A circuit breaker closes its contacts through a toggle, and we need the link between the toggle's anchor pin and its knee pin, 3,000 a year. Both pins measure 7.94 mm and stand 34 mm apart; at each the link runs in a 7 mm gap between two plates, and when closed it rests against an 8.03 mm stop pin, 22 mm from the anchor along the pins' line and 13.05 mm to one side. A hardened 14 mm roller closes the toggle by striking the link at the knee with up to 1.5 kN (2.3 kN spring × 38 / 58 mm), without touching the knee's outer plates, whose ends have a radius of 8 mm; the closed toggle holds an estimated 1 kN, and everything must last 8,000 operations without regreasing.

Wear decides this link, not strength. The closed toggle's 1 kN on the 10 × 6 mm left beside a hole is only 17 MPa, but a hard roller strikes the edge 8,000 times without fresh grease. So it is 16MnCr5, laser-cut and drilled, then case-hardened and ground in its bores.

- **Ends of 9 mm radius.** They stand 1 mm proud of the neighbouring plates' 8 mm ends, so the roller meets this hardened piece and not them.
- **Straight sides, 18 mm apart.** The stop pin's surface lies 13.05 − 4.02 = 9.03 mm from the centreline. The link's edge at 9 mm therefore lands on it, and the link needs no separate stop lug.
- **6 mm thick.** That leaves 0.5 mm on each side in the 7 mm gap.
- **8 mm holes, 34 mm apart.** They run on the 7.94 mm pins with 0.06 mm of play.

The part in OpenSCAD (millimetres):

```openscad
// Lower link.

$fn = 96;

INNER_T = 6;
LOWER_LINK = 34;

length = LOWER_LINK;
radius = 9;
thickness = INNER_T;
hole = 8;

eps = 0.01;

module discs(d, centres) {
    for (c = centres)
        translate(c) circle(d = d);
}

// Two round ends and the tangents between them: an arm, a link or a slot.
module web(a, radius_a, b, radius_b) {
    hull() {
        translate(a) circle(radius_a);
        translate(b) circle(radius_b);
    }
}

rotate([90, 0, 90])
    difference() {
        linear_extrude(thickness)
            web([0, 0], radius, [length, 0], radius);
        translate([0, 0, -eps])
            linear_extrude(thickness + 2 * eps)
                discs(hole, [[0, 0], [length, 0]]);
    }
```
